This is the right-hand wall of a hollow boom from which a log grapple hangs. Take x forward from the back plate's loader face, z up from the frame's soles and y from the boom's mid-plane. The wall starts at the back plate's front face, x 6, and its outer face lies 53 mm from the mid-plane, set by notches in the log rest. At the nose it must reach a 65 mm vertical sleeve centred at x 991, which has a grease nipple on its left side at z 937. Above it lie a skin with its underside at radius 1,069 about (x 880, z −52) and, further forward, a deck with its underside at z 972. Below it is a skin with its upper face at radius 863 about (950, 33). At the root it passes round a beam that reaches x 112 between z 451 and 531, and ends on a sloping 6 mm blade whose middle line runs from (8, 252) to (116, 186). A 17.5 mm hose runs along the beam's top into the boom and leaves through this wall near x 790, where it is clamped. The wall carries half of 13.5 kN hung at the sleeve, without yield. 300 a year.

The two skins already set a curved wall that deepens towards the root, as the bending does, so a flat laser-cut plate suits it. In 6 mm S355 the weakest section ahead of the beam is through the hose's opening, 91 mm deep less 36 mm and 0.202 m behind the load: 6.75 kN × 0.202 m / 6,600 mm³ = 207 MPa, with no help from the skins.

The nose is bent in by 11° at x 920, so that its inner face runs tangent to the sleeve with 0.1 mm for the weld root. A notch 28 mm high in the front edge, centred at z 937, matches the left-hand wall's, which lets a grease gun reach the nipple.

At the root the plate is cut round the beam. The cut rises in an arch to z 566, matching the left-hand wall, where the hoses enter the boom. An oval of 62 × 36 mm at x 789, z 934 lets the hose leave at a slant, and an M6 thread beside it takes the clamp.

The part in OpenSCAD (millimetres):

```openscad
/* Right boom side. */

$fn = 96;

SKIN = 5;
PLATE = 6;
SEAM = 0.1;
BEAM_TOP = 531;
BEAM_UNDER = 451;
BEAM_FRONT = 112;
BLADE_LINE = [[7.6, 252.2], [116, 186, 17], [121, 118, 17], [150, 20]];
BOOM_HALF = 53;
BOOM_KINK = 920;
BOOM_END = [997, 35.1];
SKIN_CENTRE = [880, -52];
SKIN_R = 1071.5;
SKIN_SLOPES = [51, 16.5];
BELLY_CENTRE = [950, 33];
BELLY_R = 860;
HOSE_OVAL = [789, 934];
SIDE_CLAMP = [831, 959];
DECK_TOP = 978;
NIPPLE_Z = 937;

eps = 0.5;
fine = 0.5;  // degrees per facet on the skin and belly arcs

function heading(a, b) = atan2(b.y - a.y, b.x - a.x);

function polar(start, length, angle) = [start.x + length * cos(angle), start.y + length * sin(angle)];

function arc(centre, r, from, to, step = 360 / $fn) =
    let (n = ceil(abs(to - from) / step))
    [for (i = [0:n]) polar(centre, r, from + (to - from) * i / n)];

// points that round the corner p between its neighbours a and b
function fillet(a, p, b, r) =
    let (
        u = (a - p) / norm(a - p),
        v = (b - p) / norm(b - p),
        half = acos(u * v) / 2,
        centre = p + (u + v) / norm(u + v) * r / sin(half),
        from = heading(centre, p + u * r / tan(half)),
        sweep = -sign(cross(u, v)) * (180 - 2 * half)
    )
    arc(centre, r, from, from + sweep);

side = -1;

skin_r = SKIN_R - SKIN / 2 - SEAM;
belly_r = BELLY_R + PLATE / 2 + SEAM;
middle = side * (BOOM_HALF - PLATE / 2);
rear = PLATE;
deck = DECK_TOP - PLATE;
nose = [BOOM_END.x, side * BOOM_END.y];

kink = [BOOM_KINK, middle];
slope = heading(kink, nose);
mitre = PLATE / 2 / cos(slope / 2);
inner = polar(kink, mitre, slope / 2 + 90);
outer = polar(kink, mitre, slope / 2 - 90);

// extrudes a side view (x, z) across the whole boom
module across() {
    rotate([90, 0, 0])
        linear_extrude(height = 2 * (BOOM_HALF + eps), center = true)
            children();
}

// the bent plate, 17 mm bend radius on its middle line
module plate() {
    rear_outer = [rear, middle - PLATE / 2];
    rear_inner = [rear, middle + PLATE / 2];
    nose_outer = polar(nose, PLATE / 2, slope - 90);
    nose_inner = polar(nose, PLATE / 2, slope + 90);
    linear_extrude(height = deck)
        polygon([
            rear_outer,
            each fillet(rear_outer, outer, nose_outer, 17 + PLATE / 2),
            nose_outer,
            nose_inner,
            each fillet(nose_inner, inner, rear_inner, 17 - PLATE / 2),
            rear_inner
        ]);
}

// side view between skin and belly
module outline() {
    skin_rear = polar(SKIN_CENTRE, skin_r, 90 + SKIN_SLOPES[0]);
    heel = polar(skin_rear, 100, 180 + SKIN_SLOPES[0]);
    front_x = BOOM_END.x + PLATE;
    polygon([
        heel,
        each arc(SKIN_CENTRE, skin_r, 90 + SKIN_SLOPES[0], 90, fine),
        [front_x, SKIN_CENTRE.y + skin_r],
        [front_x, BELLY_CENTRE.y + belly_r],
        each arc(BELLY_CENTRE, belly_r, 90, 180, fine),
        [heel.x, BELLY_CENTRE.y]
    ]);
}

module below_blade() {
    blade = [for (i = [0:1]) [BLADE_LINE[i].x, BLADE_LINE[i].y + 3.6]];
    blade_rear = polar(blade[0], -10, heading(blade[0], blade[1]));
    polygon([[blade_rear.x, 0], [blade[1].x, 0], blade[1], blade_rear]);
}

// round the beam, with an arch for the hoses
module beam() {
    front = BEAM_FRONT + SEAM;
    under = BEAM_UNDER - SEAM;
    top = BEAM_TOP + SEAM;
    polygon([
        [0, under],
        [front, under],
        [front, top],
        each fillet([front, top], [88, 566], [24, 566], 25),
        each fillet([88, 566], [24, 566], [24, top], 14),
        [24, top],
        [0, top]
    ]);
}

module hose_oval() {
    translate(HOSE_OVAL) scale([31, 18]) circle(r = 1);
}

module side_clamp() {
    translate(SIDE_CLAMP) circle(r = 3);  // M6
}

// matches the left-hand wall, where the grease gun goes in
module nipple() {
    translate([nose.x, nose.y, NIPPLE_Z])
        rotate([90, 0, slope])
            linear_extrude(height = 2 * PLATE, center = true)
                hull()
                    for (x = [-1, 1] * (40 - 28) / 2)
                        translate([x, 0]) circle(d = 28);
}

difference() {
    intersection() {
        plate();
        across() outline();
    }
    across() below_blade();
    across() beam();
    across() hose_oval();
    across() side_clamp();
    nipple();
}
```
